This is the moving piece of a small spring-loaded water accumulator that limits the grip of a classroom robot arm, and pupils should be able to read its position from outside. It slides in a 9.4 mm bore and rests on the floor, which has two 1.1 mm water ports 3.4 mm off the axis; measured from that floor, a cap's inner face stands at 37.1 mm and its 3.9 mm central hole runs out to 42 mm. A coil spring, 8.6 mm outside and of 0.8 mm wire, sits between piece and cap and presses 10 N at rest and 22 N after 16 mm, where the travel must end; the water reaches 3.6 bar and is sealed by an O-ring of 2 mm cord, and 50,000 pieces are needed a year.

Water at 3.6 bar on a 9.4 mm bore is only 25 N, so moulded ABS is strong enough. The mould parts along the axis, with the gate on the piston's wet face, between the feet, where a stub of less than 0.9 mm stays clear of the floor. The piston's 6.2 mm core is the thickest section; fed from the far end, through a 3.6 mm stem that freezes first, it would sink under the seal.

The piston is 9.2 mm across with a 6.2 mm groove, which squeezes the cord by about a fifth. Its two feet stand 0.9 mm proud and inside the ports' circle, so neither port can be covered.

Behind it, four fins measure 6.4 mm across inside the spring's 7 mm, and keep the coils from bowing. They end at 21.1 mm. After 16 mm of travel they meet the cap, since they are wider than its hole, so the spring is never the stop.

A 3.6 mm stem runs on through the cap and guides the outer end. It is 44 mm long overall, so 2 mm shows at rest and 18 mm at full travel, which gives pupils their reading.

CAD program (CadQuery, mm):

```python
"""Buffer rod. Once the jaws hold something, the water drives it out against its spring. Four fins guide the spring and stop on the cap; the stem shows through it."""

import cadquery as cq

RIB_DRAFT = 0.6
PLAY = 0.3  # across a running fit
SLIM = (9.4, 11.8)
SEAL_DEPTH = 1.6
SEAL_GROOVE = 2.7
LAND = 1.3
PISTON_PLAY, PISTON_FEET = 0.2, 0.9  # two feet keep the piston off the port
PISTON = PISTON_FEET + SEAL_GROOVE + 2 * LAND
COLLAR_GAP = 0.1
BUFFER_MOUTH = 37
BUFFER_TRAVEL = 16
BUFFER_SPRING_D = 8.6
BUFFER_WIRE = 0.8


def spun(profile):
    """A profile of (along, radius), revolved about a line."""
    return cq.Workplane("XY").polyline(profile).close().revolve(360, (0, 0, 0), (1, 0, 0))


def piston(size):
    """The piston with its feet and seal groove. It has no stop disc behind it, since the rod's fins end the stroke."""
    land, groove, face = (size[0] - PISTON_PLAY) / 2, size[0] / 2 - SEAL_DEPTH, PISTON_FEET
    body = spun([(face, 0), (face + 0.15, land - 0.2), (face + 0.35, land), (face + LAND, land), (face + LAND, groove), (PISTON - LAND, groove), (PISTON - LAND, land), (PISTON - 0.2, land), (PISTON, 2), (PISTON, 0)])
    inner, outer = 1.2, groove - 0.4
    middle = (inner + outer) / 2
    feet = (
        cq.Workplane("XY")
        .pushPoints([(0, middle), (0, -middle)])
        .box(face + 0.3, outer - inner, 2 * 0.8, centered=(False, True, True))
    )
    return body.union(feet)


BUFFER_STEM = 3.6

r, fin, stop, end = BUFFER_STEM / 2, BUFFER_SPRING_D / 2 - BUFFER_WIRE - PLAY, BUFFER_MOUTH + COLLAR_GAP - BUFFER_TRAVEL, BUFFER_MOUTH + 7
start = PISTON - 1

stem = spun([(start, 0), (start, r), (end - 0.5, r), (end, r - 0.5), (end, 0)])
flat_fins = cq.Workplane("XY", origin=(start, 0, 0)).box(stop - start, 2 * fin, 2 * 0.6, centered=(False, True, True))
# Drafted both ways from the parting at z = 0.
upright_fins = (
    cq.Workplane("XY", origin=((start + stop) / 2, 0, 0))
    .rect(stop - start, 2 * 0.65)
    .extrude(fin, both=True, taper=RIB_DRAFT)
)

result = piston(SLIM).union(stem).union(flat_fins).union(upright_fins)
```
